A toy robot walks on cranks, and on each side one pinion must turn two of them at the same speed. Measured outward from the shoulder of the output shaft, the shaft end is 3 mm across and 6.8 mm long, with one flat 1 mm from its centre; the flats at both ends of the shaft face the same way. The crank gears have 15 teeth of module 1, 20 degrees, and stand 14 mm to either side. Their teeth run from 3.3 to 7.2 mm, where discs 17.4 mm across begin. The ratio is 15 to 13. Left and right must stay in step, and a child fits the pinion by hand, without tools. A stalled motor puts up to 10.6 mN m through it. It runs dry and slowly, at 29 rpm, and 200,000 a year are wanted.

The ratio fixes 13 teeth. At stall the tooth force is only 10.6 / 6.5 = 1.6 N, so acetal carries it easily and needs no grease. A moulded bore of 3.04 mm slips over the shaft end, and its single flat allows one angle only. I centre a tooth on that flat. The piece is then symmetrical about it and can be turned over for the other side without losing step.

No fastener is needed. The teeth end at 6.8 mm, and the crank discs reach over them with 0.4 mm to spare, so they keep the pinion on. A hub 6.3 mm across fills the 3.3 mm between shaft shoulder and teeth. The flat doesn't stop a child from fitting the pinion back to front, with this hub outward; its teeth would then overlap those of the cranks by only 0.2 mm, so the building instructions must show the hub toward the body. The tooth tips are a little long, at 1.15 modules, to keep contact when the loose plastic bearings let the gears move apart. A ring-shaped groove 2.1 mm deep in the outer face leaves walls of about 1.2 mm, which cool evenly and keep the teeth round.

The model, in OpenSCAD:

```openscad
/* Drive pinion. One flat, under a tooth: it goes on at one angle only, so that both sides of the robot keep in step.
Z points outward, and z = 0 is the inner end of the teeth, 3.3 mm outward from the shaft's shoulder. */

$fn = 96;

SLIP = 0.04;
DRAFT = 1;
COLLAR_D = 6.3;
COLLAR_LENGTH = 2.8;
PRESSURE_ANGLE = 20;
OUTER_MODULE = 1;
DRIVE_TEETH = 13;
OUTER_BACKLASH = 0.12;
OUTER_CREST = 0.15;
// long teeth keep a contact ratio of 1.2 with the bearings' play and 0.1 of moulding error
OUTER_ADDENDUM = 1.15;
OUTER_DEDENDUM = 1.45;
CRANK_RECESS = 0.5;  // each crank's own hub stands out this far behind its teeth
DRIVE_WIDTH = 3.5;
DRIVE_GROOVE = [5.4, 7.8];
WALL = 1.4;
KEY_D = 3;
KEY_FLAT = 1;

SHOULDER_DEPTH = COLLAR_LENGTH + CRANK_RECESS;
ARC_STEPS = 10;
eps = 0.01;

function polar(radius, angle) = radius * [cos(angle), sin(angle)];

// The centre of the circle through three points.
function arc_centre(a, b, c) =
    let (u = b - a, v = c - a)
    a + [v.y * (u * u) - u.y * (v * v), u.x * (v * v) - v.x * (u * u)] / (2 * cross(u, v));

// An arc from a through b to c, without its last point.
function arc(a, b, c) =
    let (
        centre = arc_centre(a, b, c),
        p = a - centre,
        q = c - centre,
        from = atan2(p.y, p.x),
        sweep = atan2(cross(p, q), p * q)
    )
    [for (i = [0:ARC_STEPS - 1]) centre + polar(norm(p), from + sweep * i / ARC_STEPS)];

function involute(roll) = tan(roll) * 180 / PI - roll;

// Involute teeth, the first on +X; crest rounds off that much of each tip.
module gear_sketch(mod, teeth, backlash, addendum = 1, dedendum = 1.25, crest = 0) {
    pitch = mod * teeth / 2;
    base = pitch * cos(PRESSURE_ANGLE);
    tip = pitch + mod * addendum;
    root = pitch - mod * dedendum;
    start = max(base, root);
    end = tip - crest;
    middle = (start + end) / 2;
    step = 360 / teeth;

    function flank(radius, angle, side) =
        let (
            roll = acos(min(1, base / radius)),
            half = (90 - backlash / mod * 180 / PI) / teeth + involute(PRESSURE_ANGLE) - involute(roll)
        )
        polar(radius, angle + side * half);

    polygon([
        for (k = [0:teeth - 1])
            let (angle = k * step)
            each concat(
                [flank(root, angle, -1)],
                arc(flank(start, angle, -1), flank(middle, angle, -1), flank(end, angle, -1)),
                arc(flank(end, angle, -1), polar(tip, angle), flank(end, angle, 1)),
                arc(flank(end, angle, 1), flank(middle, angle, 1), flank(start, angle, 1)),
                [flank(start, angle, 1)],
                arc(flank(root, angle, 1), polar(root, angle + step / 2), flank(root, angle + step, -1))
            )
    ]);
}

module outer_gear_sketch(teeth) {
    gear_sketch(OUTER_MODULE, teeth, OUTER_BACKLASH, OUTER_ADDENDUM, OUTER_DEDENDUM, OUTER_CREST);
}

// A circle with one flat, that far from the centre on +X.
module flatted_sketch(diameter, flat) {
    difference() {
        circle(d = diameter);
        translate([flat, -diameter])
            square(2 * diameter);
    }
}

module pinion() {
    difference() {
        union() {
            linear_extrude(DRIVE_WIDTH)
                outer_gear_sketch(DRIVE_TEETH);
            mirror([0, 0, 1])
                cylinder(h = SHOULDER_DEPTH, r1 = COLLAR_D / 2, r2 = COLLAR_D / 2 - SHOULDER_DEPTH * tan(DRAFT));
        }

        // cored between hub and rim
        translate([0, 0, WALL])
            linear_extrude(DRIVE_WIDTH - WALL + eps)
                difference() {
                    circle(d = DRIVE_GROOVE[1]);
                    circle(d = DRIVE_GROOVE[0]);
                }

        translate([0, 0, -SHOULDER_DEPTH - eps])
            linear_extrude(SHOULDER_DEPTH + DRIVE_WIDTH + 2 * eps)
                flatted_sketch(KEY_D + SLIP, KEY_FLAT + SLIP / 2);
    }
}

pinion();
```
